One flat part must fill the 3.0 mm space between a corkscrew's side plates and spring both the worm and the knife. Datum: lever hinge, x to tail, y to back, mm.

Plate edge, to be flush (x/y/radius): -8.7/15/3, 11.5/19.8/120, 51.5/18.6/200, 94/8.4/120, 121.5/-10.6/32, 142.5/-10.2/10, 152/-21.3/6.5, 132/-28.6/32, 110/-21.6/85, 75.5/-2.1/54, 56.5/-2/8, 42/-6.6/16, 20.5/3.1/22, -2.4/-7.1/4.7, -7.9/6.5/15.

Pins, 4.95 mm: (1, 11.5), (75, 5). Hinge bush, 4.2 mm: datum.

Worm pivot (29, 3): flats 3 mm out, corners 3.6 mm. It folds toward the tail; open, it swings toward the nose until this part stops it, 45° from the y axis.

Knife pivot (138, -17.5): flats about 4.7 mm below, corners 5.9 mm. Shut, its point reaches (89, 7). Open, its shoulder needs a stop 5.8 mm behind the pivot.

The folded lever stops near (10, -9.7).

Life 2,000 openings, wet. 50,000 yearly.

Both springs are leaves cut from one plate, so neither needs a fixing of its own. It is 420 stainless, blanked from 3 mm strip and hardened to 46 HRC. The leaves are ground to 2.8 mm, which frees them by 0.1 mm a side, save for the last 10 mm of the worm's leaf at its root: that stays 3 mm thick and moves about 0.1 mm at most.

The worm's leaf is about 45 mm long and deepens from 3.6 mm at its tip to 4.8 mm at its root, which evens out the stress. It is blanked 0.7 mm into the heel's flat, so it always presses, and a corner bends it 1.3 mm at most.

The knife's leaf thins from 4.3 mm at its root to 3.6 mm a third of the way along, then thickens to 4.7 mm just before the pivot. It is preloaded by 1.3 mm. Its end stands 6.3 mm behind the pivot and draws back 0.5 mm as it bends, which puts the stop at 5.8 mm. I estimate up to 880 MPa in the leaves against a yield of about 1,300; life is to be tested.

A lug below the nose stops the lever. Thirteen shallow cuts pattern the back.

The part in FreeCAD (millimetres):

```python
"""Back spring."""

import math

import FreeCAD as App
import Part
from FreeCAD import Vector

STRIP = 3  # back spring and blade, as blanked
GROUND = 2.8  # all that moves between the liners: tang, shank and both leaves
LEVER_HOLE = 4.3
FRONT_PIN, MIDDLE_PIN, BLADE_PIN = (1, 11.5), (75, 5), (138, -17.5)
WORM_PIN = (29, 3)
BACK = [(-8.7, 15, 3), (11.5, 19.8, 120), (51.5, 18.6, 200), (94, 8.4, 120), (121.5, -10.6, 32), (142.5, -10.2, 10),
        (152, -21.3, 6.5), (132, -28.6, 32), (110, -21.6, 85), (75.5, -2.1, 54)]
LOBE = [(56.5, -2, 8), (42, -6.6, 16), (20.5, 3.1, 22), (-2.4, -7.1, 4.7), (-7.9, 6.5, 15)]
PIN_BORE = 5
HEEL, TANG = 3, 4.7  # from each pivot to its flat
WORM_PRELOAD, BLADE_PRELOAD = 0.7, 1.3  # each leaf is blanked this far into what it presses on
BLADE_SHOULDER, LEAF_RETREAT = 5.8, 0.5  # the open blade butts on its leaf's end, which draws back as the leaf bends
WORM_LEAF_Y = WORM_PIN[1] + HEEL - WORM_PRELOAD
BLADE_LEAF_END = (BLADE_PIN[0] + BLADE_SHOULDER + LEAF_RETREAT, BLADE_PIN[1] - TANG + BLADE_PRELOAD)
WORM_ROOM = [(24, -10, 0), (22.4, 0.7, 0), (20, 5, 3), (20, 13.2, 3), (58, 9.3, 30), (70.3, 7, 1.9), (69.4, 2.9, 1.9), (35, 8.8, 40), (24.5, 8.95, 1.5),
             (24.5, WORM_LEAF_Y + 0.1, 1.2), (34, WORM_LEAF_Y - 0.05, 15), (72, -2.4, 0.5), (72, -10, 0)]
BLADE_ROOM = [(87, 20, 0), (84.5, -1.8, 8), (107, -15.5, 60), (123, BLADE_LEAF_END[1] - 0.3, 25), (133, BLADE_LEAF_END[1], 25),
              (*BLADE_LEAF_END, 0.6), (BLADE_LEAF_END[0], -30, 0), (160, -30, 0), (160, 20, 0)]
SHUT_STOP = [(9, 2, 0), (12.8, -9.8, 1), (7.5, -9.6, 1), (2, 2, 0)]  # the folded lever's web lies on this lug
WORM_LEAF_ROOT, BLADE_LEAF_ROOT = (59, 2.2), (89, -7.5)
LEAVES = [[23.5, -1, -1], [WORM_LEAF_ROOT[0], 9, STRIP + 1]], [[BLADE_LEAF_ROOT[0], -30, -1], [150, -3, STRIP + 1]]
CUTS, CUT_START, CUT_PITCH, CUT_STAGGER, CUT_BALL, CUT_DEPTH = 13, -3, 3, 0.6, 2, 0.35  # pattern along the back


def outline(corners):
    """The plate inside a list of corners, each given as x, y and radius."""
    bends = []
    for before, corner, after in zip(corners[-1:] + corners[:-1], corners, corners[1:] + corners[:1]):
        point, radius = Vector(*corner[:2]), corner[2]
        back = (Vector(*before[:2]) - point).normalize()
        ahead = (Vector(*after[:2]) - point).normalize()
        half = back.getAngle(ahead) / 2
        reach = radius / math.tan(half)
        middle = point + (back + ahead).normalize() * (radius / math.sin(half) - radius)
        bends.append((point + back * reach, middle, point + ahead * reach, radius))

    last = bends[-1][2]
    edges = []
    for start, middle, end, radius in bends:
        edges.append(Part.LineSegment(last, start).toShape())
        if radius:
            edges.append(Part.Arc(start, middle, end).toShape())
        last = end
    return Part.Face(Part.Wire(edges)).extrude(Vector(0, 0, STRIP))


def spring_blank():
    """As blanked: the blade leaf comes flush with the liners once the tang has bent it."""
    root = BLADE_LEAF_ROOT[0]
    leaf = [(x, y + BLADE_PRELOAD * (x - root) / (BLADE_PIN[0] - root), r) for x, y, r in BACK[5:9]]
    plate = outline(BACK[:5] + leaf + BACK[9:] + LOBE).fuse(outline(SHUT_STOP))
    plate = plate.cut(outline(WORM_ROOM)).cut(outline(BLADE_ROOM))
    return max(plate.Solids, key=lambda s: s.Volume)


def back_cuts():
    """Centres of the round cuts that zigzag along the back."""
    back = outline(BACK + LOBE)
    places = [CUT_START + k * CUT_PITCH for k in range(CUTS)]
    lines = [Part.makeLine(Vector(x, 0, STRIP / 2), Vector(x, 30, STRIP / 2)) for x in places]
    tops = [max(v.Y for v in line.common(back).Vertexes) for line in lines]
    return [Vector(x, y + CUT_BALL / 2 - CUT_DEPTH, STRIP / 2 + CUT_STAGGER * (-1) ** k) for k, (x, y) in enumerate(zip(places, tops))]


cuts, relief = back_cuts(), (STRIP - GROUND) / 2
spring = spring_blank()
for (left, low, _), (right, high, _) in LEAVES:
    for z in (0, STRIP - relief):
        spring = spring.cut(Part.makeBox(right - left, high - low, relief, Vector(left, low, z)))
for pin in (FRONT_PIN, MIDDLE_PIN):
    spring = spring.cut(Part.makeCylinder(PIN_BORE / 2, STRIP, Vector(*pin)))
spring = spring.cut(Part.makeCylinder(LEVER_HOLE / 2, STRIP))
balls = [Part.makeSphere(CUT_BALL / 2, centre) for centre in cuts]
spring = spring.cut(balls, 1e-3)

result = spring.removeSplitter()
Part.show(result)
```
